Dust must stay out of the wiring box under a conveyor's motor. This is the seal between the box and its flat steel lid, which faces down and is taken off now and then for service. The seal should stay with the lid.

Sizes from the lid's middle:

- Lid: 148 x 64 mm, with 1.5 mm corners.
- Along each long side the box offers a flat lip, from 20 to 29 mm off the centreline, then curves away.
- At each short end there is only the 1.5 mm edge of a steel plate, 72.5 to 74 mm from the middle.
- Six round nuts, 6.3 mm in diameter, stand 1.5 mm out of the lips, at 0 and ±60 mm along and ±24.5 mm across. The lid is screwed down hard on them.

Dry indoor air, no oil. 2,000 a year.

The nuts fix the closed gap at 1.5 mm. Closed-cell foam 2.4 mm thick is squeezed there by 0.9 mm, or 38%, which takes up small errors in the bent and welded rim.

The outline follows the lid. A window of 136 x 36 mm leaves strips 14 mm wide along the sides and 6 mm wide at the ends. The side strips reach 2 mm past the lips' inner edges. The end strips are four times as wide as the steel edge that they meet, but all the spare width lies inward of it. A seal stuck on 0.5 mm too far along still leaves 1 mm of foam on the edge at the end that it has moved away from.

Holes of 6.6 mm would leave the nuts only 0.15 mm to spare all round, which is too little: the lid alone can shift by 0.2 mm on its M3 screws in 3.4 mm holes, and die-cut foam stuck on by hand strays further. Foam caught on a nut's face would hold the lid off its metal stop. The holes are therefore 8 mm. That gives 0.85 mm all round, enough for the lid's shift and for foam stuck on 0.5 mm off, and still leaves 3.5 mm of foam outside each hole to press on the lip and the start of its bend.

One piece has no joints to leak. It is cut from self-adhesive sheet on a steel-rule die, a cheap tool for 2,000 a year, and the adhesive keeps it on the lid when the box is opened.

CAD program (OpenSCAD, mm):

```openscad
// Lid gasket.

$fn = 96;

SIDES = [-1, 1];
SHEET = 1.5;
BOX_L = 145;
BOX_W = 64;
LID_L = BOX_L + 2 * SHEET;
LID_R = 1.5;
LID_SCREWS = [for (x = [-60, 0, 60], s = SIDES) [x, s * 24.5]];
GASKET_T = 2.4;  // free thickness
GASKET_HOLE = 8;  // round the nuts, clear of them when the lid and the foam stray
GASKET_WINDOW = [136, 36, 2];  // length, width, corner


module rounded(w, h, r) {
    offset(r = r)
        square([w - 2 * r, h - 2 * r], center = true);
}


linear_extrude(height = GASKET_T)
    difference() {
        rounded(LID_L, BOX_W, LID_R);
        rounded(GASKET_WINDOW[0], GASKET_WINDOW[1], GASKET_WINDOW[2]);
        for (p = LID_SCREWS)
            translate(p)
                circle(d = GASKET_HOLE);
    }
```
